- The fan of a motor hangs on this part and draws its air through it.
- Fan: 200 mm across, 1.65 kg, four M5 threads on radius 108 at 45° to the upright. Air enters between radii 42 and 96. The blades begin 13 mm inside the housing's end. Four struts, 8 mm wide, cross that ring at 45°.
- Housing: an open end 260 mm square, corners on a 310 circle, its sides drafted 1° from 262 mm apart at the axis, with four M6 threads 120 mm from the axis, above, below and at both sides.
- Fingers must not reach the blades.
- Workshop air with coolant mist.
- The fan runs on 230 V. This part is earthed through its M6 screws, on bare seats.
- Fitters take cover and fan off together, from behind.
- 400 a year.

One flat sheet can be lid, fan carrier and guard together. DC01, 3 mm thick, is cut by laser with the grille in the same run, then painted against the mist. The seats under the four M6 heads are masked and stay bare, for the earth.

The grille is six rings of slots between radii 44.5 and 97, matching the fan's air ring. Slots 6 mm wide call for 10 mm between guard and blades (ISO 13857); the blades turn 16 mm behind the sheet's outer face, out of a finger's reach. They open about 14,700 mm², or 63% of the fan's ring. Four spokes, 8 mm wide, lie at 45° in front of the fan's own struts, where they block no further air. Between the rings 3.3 mm of steel remain.

The outline is 1 mm inside a 260 mm square. At the housing's drafted sides that leaves 2 mm at the axis and 0.5 mm near the corners, so the sheet stands out nowhere on a casting true to size; a rough one may show its edge near the corners. Four 6.6 mm holes hold it to the housing and four 5.5 mm holes hold the fan, so the outer four alone release both.

The part in FreeCAD (millimetres):

```python
"""Rear cover."""

import FreeCAD as App
import Part
from FreeCAD import Vector
from math import cos, degrees, radians, sin

FRAME, CORNER_R = 260, 155
COVER_SHEET, COVER_SCREWS = 3, [(120, 0), (0, 120), (-120, 0), (0, -120)]
FAN_EAR_R = 108
GRILLE_FROM, GRILLE_PITCH, GRILLE_SLOT, GRILLE_RINGS, GRILLE_SPOKE = 47.5, 9.3, 6, 6, 8
CLEAR = {3: 3.4, 4: 4.5, 5: 5.5, 6: 6.6, 8: 9, 10: 11, 12: 13.5}


def polar(r, angle):
    return r * cos(radians(angle)), r * sin(radians(angle))


def circle_of(r, count, start=0):
    return [polar(r, start + k * 360 / count) for k in range(count)]


def body_outline(inset, height):
    side = FRAME - 2 * inset
    square = Part.makeBox(side, side, height, Vector(-side / 2, -side / 2, 0))
    return square.common(Part.makeCylinder(CORNER_R - inset, height))


def slot_arc(r, start, end, width, height):
    def point(radius, angle):
        return Vector(*polar(radius, angle), 0)

    half = width / 2
    middle = (start + end) / 2
    outer_start, outer_end = point(r + half, start), point(r + half, end)
    inner_start, inner_end = point(r - half, start), point(r - half, end)
    start_tip = point(r, start) + point(half, start - 90)
    end_tip = point(r, end) + point(half, end + 90)
    wire = Part.Wire([
        Part.Arc(outer_start, point(r + half, middle), outer_end).toShape(),
        Part.Arc(outer_end, end_tip, inner_end).toShape(),
        Part.Arc(inner_end, point(r - half, middle), inner_start).toShape(),
        Part.Arc(inner_start, start_tip, outer_start).toShape(),
    ])
    return Part.Face(wire).extrude(Vector(0, 0, height))


FAN_SCREWS = circle_of(FAN_EAR_R, 4, 45)

cutouts = []
for k in range(GRILLE_RINGS):
    r = GRILLE_FROM + k * GRILLE_PITCH
    spoke = degrees((GRILLE_SPOKE + GRILLE_SLOT) / 2 / r)
    for turn in (45, 135, 225, 315):
        cutouts.append(slot_arc(r, turn + spoke, turn + 90 - spoke, GRILLE_SLOT, COVER_SHEET))
for x, y in COVER_SCREWS:
    cutouts.append(Part.makeCylinder(CLEAR[6] / 2, COVER_SHEET, Vector(x, y, 0)))
for x, y in FAN_SCREWS:
    cutouts.append(Part.makeCylinder(CLEAR[5] / 2, COVER_SHEET, Vector(x, y, 0)))

cover = body_outline(1, COVER_SHEET).cut(cutouts)

result = cover
Part.show(result)
```
